A robot hand's upright palm plate has to stand on the disc horn of its wrist servo. This piece joins the two.

Datum: the wrist axis and the horn's top face, y to the back. The horn is 20 mm across, with four M3 threads on a 14 mm circle at 45 degrees to x and y. Its centre screw has a head 5.6 mm across that stands 2.4 mm proud. The palm plate's front face is at y -12.6 and its lower edge 5.1 mm up. It has M3 clearance holes at x ±16, 9.7 mm up. On the plate's front, a servo begins 18 mm up.

The worst load comes when somebody snatches the product up by the hand: 1.5 N m of bending at the horn, in any direction, and 1.75 N m at the plate's screws. The servo itself adds 0.9 N m about the axis. Indoors; 200 a year.

Two faces at right angles, both with screw holes, suggest an angle from sheet: laser-cut and bent once. I use 5052-H32 aluminium, 2 mm thick, which takes an inside radius of 2 mm.

Width carries the load. A foot no wider than the horn would keep 13.4 mm beside its screw holes, or 8.9 mm³, and see 168 MPa, close to the yield of 193. I keep the full 41 mm across the bend and past the two front horn screws, and only then taper to a 21 mm round end. The weakest sections, through either pair of screw holes, now have 34.4 x 2² / 6 = 22.9 mm³, and the upper one sees 76 MPa. Two 2 mm slots run through the bend, which still has 24.7 mm³.

All screw holes stay 4 mm, two thicknesses, clear of the bend, so that bending doesn't pull them oval. The flange is 13.5 mm high and ends below the servo. A 5.8 mm hole drops over the centre screw's head and centres the foot.

The part in CadQuery (millimetres):

```python
"""Wrist bracket."""

import math
import cadquery as cq

M3_CLEAR = 3.3
PLATE_T = 3
SLAB_T = 15
DRUM_H = 28.5
LID_TOP = SLAB_T + DRUM_H + PLATE_T
SERVO_UP, SERVO_COLLAR_H, SERVO_SPLINE_H = 9, 2.6, 3.8  # 40 x 20 class, 25-tooth spline
SPLINE_TOP = SERVO_UP + SERVO_COLLAR_H + SERVO_SPLINE_H
DISC_WEB = 1
DISC_PCD = 14
DISC_TOP = SPLINE_TOP + DISC_WEB
DISC_HOLES = [(DISC_PCD / 2 * math.cos(math.radians(a)), DISC_PCD / 2 * math.sin(math.radians(a))) for a in (45, 135, 225, 315)]
PALM_Y = -12.6
BRACKET_T, BRACKET_BEND, BRACKET_W, BRACKET_H, BRACKET_CORNER = 2, 2, 41, 13.5, 3
BRACKET_SLOT, BRACKET_SLOTS = 2, [s * 7.5 for s in (-1, 1)]  # the bend is as wide as the flange, and two slots run through it
BRACKET_SHOULDER, BRACKET_FOOT, BRACKET_CENTRE = -3, 21, 5.8  # the foot tapers from its shoulders to a round end; the horn screw's head pilots the centre hole
BEND_START, BEND_TOP = PALM_Y + BRACKET_BEND, BRACKET_T + BRACKET_BEND  # where the bend leaves the foot, and its height over the horn
BRACKET_Z = LID_TOP + DISC_TOP
BRACKET_SCREWS = [(s * 16, 72.6) for s in (-1, 1)]  # their holes stay two thicknesses clear of the bend


def polar(x, y, radius, degrees):
    """The point at a radius and angle from (x, y)."""
    return (x + radius * math.cos(math.radians(degrees)), y + radius * math.sin(math.radians(degrees)))


def bracket_bend():
    """The quarter-round bend between foot and flange, with its two slots."""
    outer = BRACKET_BEND + BRACKET_T
    slots = (
        cq.Workplane("XY")
        .pushPoints([(x, BEND_START - BRACKET_H / 2) for x in BRACKET_SLOTS])
        .rect(BRACKET_SLOT, BRACKET_H)
        .extrude(BRACKET_H)
    )
    return (
        cq.Workplane("YZ")
        .moveTo(BEND_START, BRACKET_T)
        .threePointArc(polar(BEND_START, BEND_TOP, BRACKET_BEND, 225), (BEND_START - BRACKET_BEND, BEND_TOP))
        .lineTo(BEND_START - outer, BEND_TOP)
        .threePointArc(polar(BEND_START, BEND_TOP, outer, 225), (BEND_START, 0))
        .close()
        .extrude(BRACKET_W / 2, both=True)
        .cut(slots)
    )


def bracket_flange():
    """The upright flange, from the bend on; y is the height over the horn."""
    return (
        cq.Workplane("XZ", origin=(0, PALM_Y, 0))
        .moveTo(0, (BEND_TOP + BRACKET_H) / 2)
        .rect(BRACKET_W, BRACKET_H - BEND_TOP)
        .extrude(BRACKET_T)
        .edges("|Y")
        .edges(">Z")
        .fillet(BRACKET_CORNER)
        .pushPoints([(x, BEND_TOP) for x in BRACKET_SLOTS])
        .circle(BRACKET_SLOT / 2)
        .cutBlind(BRACKET_T)
        .pushPoints([(x, z - BRACKET_Z) for x, z in BRACKET_SCREWS])
        .circle(M3_CLEAR / 2)
        .cutBlind(BRACKET_T)
    )


def bracket_foot():
    """The foot that lies on the wrist horn; it keeps the bend's width past the two front screws."""
    x, y, r = BRACKET_W / 2 - BRACKET_CORNER, BRACKET_SHOULDER, BRACKET_CORNER
    end = BRACKET_FOOT / 2
    # the direction square to the right-hand taper, which touches both rounds
    taper = math.degrees(math.acos((end - r) / math.hypot(x, y)) + math.atan2(y, x))
    return (
        cq.Workplane("XY")
        .moveTo(-BRACKET_W / 2, BEND_START)
        .lineTo(BRACKET_W / 2, BEND_START)
        .lineTo(BRACKET_W / 2, y)
        .threePointArc(polar(x, y, r, taper / 2), polar(x, y, r, taper))
        .lineTo(*polar(0, 0, end, taper))
        .threePointArc((0, end), polar(0, 0, end, 180 - taper))
        .lineTo(*polar(-x, y, r, 180 - taper))
        .threePointArc(polar(-x, y, r, 180 - taper / 2), (-BRACKET_W / 2, y))
        .close()
        .extrude(BRACKET_T)
        .pushPoints([(x, BEND_START) for x in BRACKET_SLOTS])
        .circle(BRACKET_SLOT / 2)
        .cutBlind(BRACKET_T)
        .pushPoints([(0, 0)])
        .circle(BRACKET_CENTRE / 2)
        .cutBlind(BRACKET_T)
        .pushPoints(DISC_HOLES)
        .circle(M3_CLEAR / 2)
        .cutBlind(BRACKET_T)
    )


result = bracket_bend().union(bracket_foot()).union(bracket_flange())
```
